- Closes the grease room over a bevel wheel in the side of a robot wrist; it comes off for setting the gears.
- Datum: wrist centre, distances outward along the tilt axis, mm.
- Seat face at 80, round a 100 mm bore; six M4 threads on a 110 circle, the first at 30°.
- The seat lies in a 126 mm recess, open at the wrist's outer face at 88. Nothing may stand out beyond that. The wrist's outer edge is rounded by 22 mm, so the recess has a wall only toward the forearm.
- Turning inside: the wheel's back, 91 across, at 79; its end washer and screw, 36 across, reach 83.3.
- Grease inside, dust and knocks outside.
- 800 a year, two for each wrist.

There are only 8 mm between seat and outer face, and a turning screw head takes up 3.3 of them. The inside is therefore stepped. A 95 mm hollow clears the wheel's back by 2 mm, and a 60 mm one in the middle clears the screw by about 1.2 mm. The wall over it is still 3.5 mm.

Everything is round, so I turn it from aluminium bar. A 99.9 mm spigot, 2 mm long, centres it in the bore and helps to hold the grease in. The rim is 120 mm across and 3.5 mm thick, with six 4.5 mm holes, low enough for button heads to stay below the wrist's face. Inside the rim the cover rises to 88, flush with that face, so nothing stands out beyond it. Where the wrist's edge is rounded, though, the rim and four of the screw heads stand about 1 mm proud of the curve, and can still catch on a workpiece. The cover is painted on the outside only: a coat of 0.05 mm would add 0.1 mm to the spigot, which has 0.08 mm of play in the bore.

CAD program (CadQuery, mm):

```python
"""Cheek cover."""

import cadquery as cq

LEAD_IN = 0.5
PLAY = 0.04
CLEAR = {3: 3.4, 4: 4.5, 5: 5.5, 6: 6.6, 8: 9, 10: 11, 12: 13.5, 16: 18}
WRIST_HALF = 88
CHEEK_ROOM = 100
CHEEK_SEAT = 80
CHEEK_COVER_PCD = 110

start = CHEEK_SEAT - 2
spigot = CHEEK_ROOM / 2 - PLAY
flange_top = CHEEK_SEAT + 3.5

# (radius, z), with a lead-in on every edge that stands out
outside = [
    (spigot - LEAD_IN, start),
    (spigot, start + LEAD_IN),
    (spigot, CHEEK_SEAT),
    (60 - LEAD_IN, CHEEK_SEAT),
    (60, CHEEK_SEAT + LEAD_IN),
    (60, flange_top - LEAD_IN),
    (60 - LEAD_IN, flange_top),
    (50, flange_top),
    (50, WRIST_HALF - LEAD_IN),
    (50 - LEAD_IN, WRIST_HALF),
    (0, WRIST_HALF),
]
inside = [
    (47.5 + LEAD_IN, start),
    (47.5, start + LEAD_IN),
    (47.5, CHEEK_SEAT + 1),
    (30 + LEAD_IN, CHEEK_SEAT + 1),
    (30, CHEEK_SEAT + 1 + LEAD_IN),
    (30, CHEEK_SEAT + 4.5),
    (0, CHEEK_SEAT + 4.5),
]

piece = (
    cq.Workplane("XZ")
    .polyline(outside + inside[::-1])
    .close()
    .revolve(360, (0, 0), (0, 1))
)

# screws
result = (
    piece.copyWorkplane(cq.Workplane("XY", origin=(0, 0, flange_top)))
    .polarArray(CHEEK_COVER_PCD / 2, 30, 360, 6)
    .circle(CLEAR[4] / 2)
    .cutBlind(-4)
)
```
